A household robot has a dust bin under a hinged lid in its top. Design the lid. Datum: body centre, X right, Y forward, Z from the floor.

- Opening: |x| up to 96.6, y −84.1 (−85 above Z 77.1) to 55.6, front corners R14.6. The surrounding top is at Z 79; finish flush.
- Hinge: axis at y −80.5, Z 76, on two steel pins 2 × 16 with one knurled end. They turn in slots that run from |x| 96 to 102. The slots are open at the top, so the lid drops in with its pins fitted; a face plate, glued on at Z 77.1, then closes them.
- Parts below reach Z 75.4 between y −77 and 35. Elsewhere the recess floor is at Z 72.8.
- Closing: a magnet of 6 × 3 lies flush in that floor at (0, 44). An equal magnet goes in the lid.
- Finger hollow: y 50 to 70, 40 wide.
- It must open past 100° by hand, with no tools. Behind it stands a round turret, its front at y −88 and its top at Z 93; the open lid leans on this at about 105.5°.
- 300,000 a year.

Between the flush top at Z 79 and the parts at 75.4 there are 3.6 mm. The plate takes 3 and leaves 0.6 clear. It is moulded in ABS, parted through the hinge line; two side cores form the pin holes.

The rear edge is a 3 mm radius about the hinge axis, so it turns in its gap without rising. Two barrels, 6 mm across and 12 long, thicken the plate round the pins. Each hole is 10.5 deep and 0.02 under the pin's size: the knurled end holds there, and 5.5 mm sticks out into the slot.

A 9 mm boss at the front carries the magnet and comes down to Z 72.8, so the two magnets meet and the boss is also the lid's rest. The front edge, at y 55, stands 5 mm over the finger hollow, which gives a fingertip something to lift.

The part in CadQuery (millimetres):

```python
"""Lid."""

import cadquery as cq

Z_TOP = 79
LID_X = 96
LID_FRONT = 55
LID_HINGE = (-80.5, 76)
LID_EDGE = 3
Z_RECESS = 72.8
MAGNET_Y = 44
LID_PIN = (2, 16)
LID_PIN_DEPTH = 10.5
SIDES = (1, -1)

y, z = LID_HINGE

# Plate with a rounded hinge edge
result = (
    cq.Workplane("YZ")
    .moveTo(LID_FRONT, z)
    .lineTo(LID_FRONT, Z_TOP)
    .lineTo(y, Z_TOP)
    .tangentArcPoint((y - LID_EDGE, z), relative=False)
    .close()
    .extrude(LID_X, both=True)
    .edges("|Z and >Y")
    .fillet(14)
)

# Hinge knuckles with their pin holes
for side in SIDES:
    knuckle = (
        cq.Workplane("YZ", origin=(side * (LID_X - LID_PIN_DEPTH - 1.5), 0, 0))
        .moveTo(y, z)
        .circle(LID_EDGE)
        .extrude(side * (LID_PIN_DEPTH + 1.5))
    )
    pin_hole = (
        cq.Workplane("YZ", origin=(side * LID_X, 0, 0))
        .moveTo(y, z)
        .circle((LID_PIN[0] - 0.02) / 2)
        .extrude(-side * LID_PIN_DEPTH)
    )
    result = result.union(knuckle).cut(pin_hole)

# Magnet boss and its pocket
boss = cq.Workplane("XY", origin=(0, MAGNET_Y, z)).circle(9 / 2).extrude(Z_RECESS - z)
pocket = cq.Workplane("XY", origin=(0, MAGNET_Y, Z_RECESS)).circle(6.1 / 2).extrude(3)
result = result.union(boss).cut(pocket)
```
